We need the pressure tube of a double-acting air cylinder, 10,000 a year. It is 45 mm long, between two end caps 54.8 mm square, and must not stand proud of them.

Datum: centre of the front end, y up.
- The caps' corners are rounded to a 15 mm radius about (±12.4, ±19), and to 1 mm where that curve meets top and bottom.
- A piston with a magnet in it runs in a 40 mm bore. Its seal measures 40.6 mm free and enters from the front.
- Each cap has a 39.92 mm spigot, 1.8 mm long, and an O-ring covering 41 to 43 mm diameter on the end face.
- M9x1 cap screws reach 14.2 mm in: at the front at (-19, 19) and (19, -19), at the rear at (19, 19) and (-19, -19).
- At each end's other two corners, M6 bolts may reach 11 mm in.
- Magnetic switches slide in from the caps' T-slots, left, right and below: 7.6 mm either side of centre, mouth 5.4 mm, inside 6.6 mm, lip 25.3 mm and floor 22 mm from the axis.

Pressure is 10 bar, proof 15. Each screw is tightened to 5 kN.

One extruded section can carry nearly everything asked for: bore, six slots and four corner channels. I use 6063-T6, which extrudes well and lets the magnet's field through to the switches.

The channels are 8 mm and run right through. That is the core size for M9x1, and it leaves M6 bolts free room at the untapped corners. Threads go 17 mm deep for screws that reach 14.2 mm.

Outside, 54.5 mm square keeps the barrel 0.15 mm inside the caps on each side. The wall from bore to screw thread is 2.4 mm, falling to 2.0 mm at the mouth. At 15 bar that gives about 1.5 x 20.4 / 2.0 = 15 MPa.

Each mouth has a 20 degree lead-in, 1 mm long. It opens to 40.7 mm, so the 40.6 mm seal goes in without catching its edge. The ends are faced smooth for the O-rings; the bore is honed and the part anodised.

The model, in CadQuery:

```python
"""Barrel."""

from math import radians, tan
import cadquery as cq

BORE = 40
STROKE = 30
EDGE = 0.2  # not used in this part
RAMP_L = 1
BORE_RAMP = 20
BORE_MOUTH = BORE + 2 * RAMP_L * tan(radians(BORE_RAMP))
BARREL_W = 54.5
BARREL_BASE_L = 15
BARREL_L = BARREL_BASE_L + STROKE
FLANK_R, CORNER_R = 15, 1
SLOT_AT, SLOT_MOUTH, SLOT_W = 7.6, 5.4, 6.6  # T-slots for magnetic switches
SLOT_LIP, SLOT_FLOOR, SLOT_R = 25.3, 22, 0.4  # lip and floor count from the axis, so a switch slides from barrel to cap
SQUARE = 38
SCREWS_AT = [(-SQUARE / 2, SQUARE / 2), (SQUARE / 2, -SQUARE / 2)]
SCREW_D = 9
SCREW_PITCH = 1
CHANNEL_D, CHANNEL_THREAD_L = SCREW_D - SCREW_PITCH, 17


def section(width):
    """Square with rounded flanks, and two sensor slots in each side but the top."""
    half = width / 2
    flank = [(half, SLOT_MOUTH / 2), (SLOT_LIP, SLOT_MOUTH / 2),
             (SLOT_LIP - (SLOT_W - SLOT_MOUTH) / 2, SLOT_W / 2), (SLOT_FLOOR, SLOT_W / 2)]
    slot = (
        cq.Workplane("XY")
        .polyline(flank + [(x, -y) for x, y in reversed(flank)])
        .close()
        .extrude(-BARREL_L)
    )
    outline = (
        cq.Workplane("XY")
        .rect(width, SQUARE + 2 * FLANK_R)
        .extrude(-BARREL_L)
        .edges("|Z")
        .fillet(FLANK_R)
        .intersect(cq.Workplane("XY").rect(2 * width, width).extrude(-BARREL_L))
        .edges("|Z and (>Y or <Y)")
        .fillet(CORNER_R)
    )
    for side in (0, 180, 270):
        for y in (SLOT_AT, -SLOT_AT):
            outline = outline.cut(slot.translate((0, y, 0)).rotate((0, 0, 0), (0, 0, 1), side))
    # the slots' edges lie near the middle of a side, the outline's own near the corners
    return (
        outline.edges("|Z")
        .filter(lambda e: min(abs(e.Center().x), abs(e.Center().y)) < SLOT_AT + SLOT_W)
        .fillet(SLOT_R)
    )


# each end has a lead-in, and is tapped on one diagonal
bore = (
    cq.Workplane("XZ")
    .polyline([(0, 0), (BORE_MOUTH / 2, 0), (BORE / 2, -RAMP_L),
               (BORE / 2, RAMP_L - BARREL_L), (BORE_MOUTH / 2, -BARREL_L), (0, -BARREL_L)])
    .close()
    .revolve(360, (0, 0, 0), (0, 1, 0))
)
channels = (
    cq.Workplane("XY")
    .rarray(SQUARE, SQUARE, 2, 2)
    .circle(CHANNEL_D / 2)
    .extrude(-BARREL_L)
)
barrel = section(BARREL_W).cut(bore).cut(channels)
for end in (cq.Plane.XY(), cq.Plane((0, 0, -BARREL_L), xDir=(-1, 0, 0), normal=(0, 0, -1))):
    barrel = barrel.cut(
        cq.Workplane(end).pushPoints(SCREWS_AT).circle(SCREW_D / 2).extrude(-CHANNEL_THREAD_L)
    )

result = barrel
```
